Nine screws fasten a thin-walled gear cup to its output ring. A piece is wanted under their heads to spread the clamping over the cup's boss. Heights count from the boss's inner face.

- The boss is 22 mm across and 1.5 mm thick. Its inner face runs on, level, into a diaphragm about 0.3 mm thick that flexes constantly and must not be touched.
- Screws: M3 × 8, heads 5.5 mm, on a 17 mm circle, each pulling 3.3 kN. Their threads in the output ring start under the boss and are 5.8 mm deep; at least 4.5 mm must engage.
- Three loose 2 mm pins on an 18.8 mm circle, midway between screws, end 0.1 mm below the face and must not creep out.
- A 12.495 mm hub comes up through the middle to height 1.5.
- It turns with the output, in grease.
- 4,000 a year.

The screws and the hub set the thickness. Between 0.7 and 2 mm keeps the screws engaged without bottoming. But their heads reach in to 5.75 mm from the axis, over the hub, whose radius is 6.25 mm, so the plate must also be thicker than the hub's 1.5 mm, or the heads land on the hub and leave the cup loose. I take 1.7 mm, which leaves 4.8 mm of thread in use and 0.2 mm between hub and heads. C45 is strong enough under the heads. The plate is turned and parted from bar, drilled in a jig and ground flat, because an uneven face would load the boss at a few spots.

The outside is 23 mm with a 0.5 mm radius on the lower edge. The flat therefore ends at 22 mm, exactly where the boss does, and the edge curves away from the flexing diaphragm. The bore is 12.55 mm, which clears the hub so that the plate does not compete with it in centring the cup.

Besides the bore there are only screw holes. The plate is solid above the pins and keeps them in. Each 3.3 mm hole has a small countersink on top to clear the radius under the screw's head.

CAD program (OpenSCAD, mm):

```openscad
// Clamp plate. Spreads the screws' load over the cup's boss and keeps the pins in.

$fn = 96;

EDGE = 0.3;
BREAK = 0.15;
BOSS_D = 22;
CUP_PCD = 17;
CUP_SCREWS = 9;
CUP_SCREW_AT = 20;
CUP_HOLE_D = 3.3;
CLAMP_T = 1.7;
CLAMP_R = 0.5;
CLAMP_BORE = 12.55;
CLAMP_D = BOSS_D + 2 * CLAMP_R;  // its flat ends where the boss does
eps = 0.01;

module plate() {
    rotate_extrude()
        polygon(concat(
            [[CLAMP_BORE / 2, CLAMP_T],
             [CLAMP_BORE / 2, EDGE],
             [CLAMP_BORE / 2 + EDGE, 0]],
            // rounded beside the diaphragm
            [for (i = [0 : 24]) let (a = -90 + i * 90 / 24)
                [CLAMP_D / 2 - CLAMP_R + CLAMP_R * cos(a), CLAMP_R + CLAMP_R * sin(a)]],
            [[CLAMP_D / 2, CLAMP_T]]
        ));
}

module screw_hole() {
    translate([0, 0, -eps])
        cylinder(d = CUP_HOLE_D, h = CLAMP_T + 2 * eps);
    // clears the radius under the heads
    translate([0, 0, CLAMP_T - BREAK - eps])
        cylinder(r1 = CUP_HOLE_D / 2 - eps, r2 = CUP_HOLE_D / 2 + BREAK + eps, h = BREAK + 2 * eps);
}

difference() {
    plate();
    for (i = [0 : CUP_SCREWS - 1])
        rotate([0, 0, CUP_SCREW_AT + i * 360 / CUP_SCREWS])
            translate([CUP_PCD / 2, 0, 0])
                screw_hole();
}
```
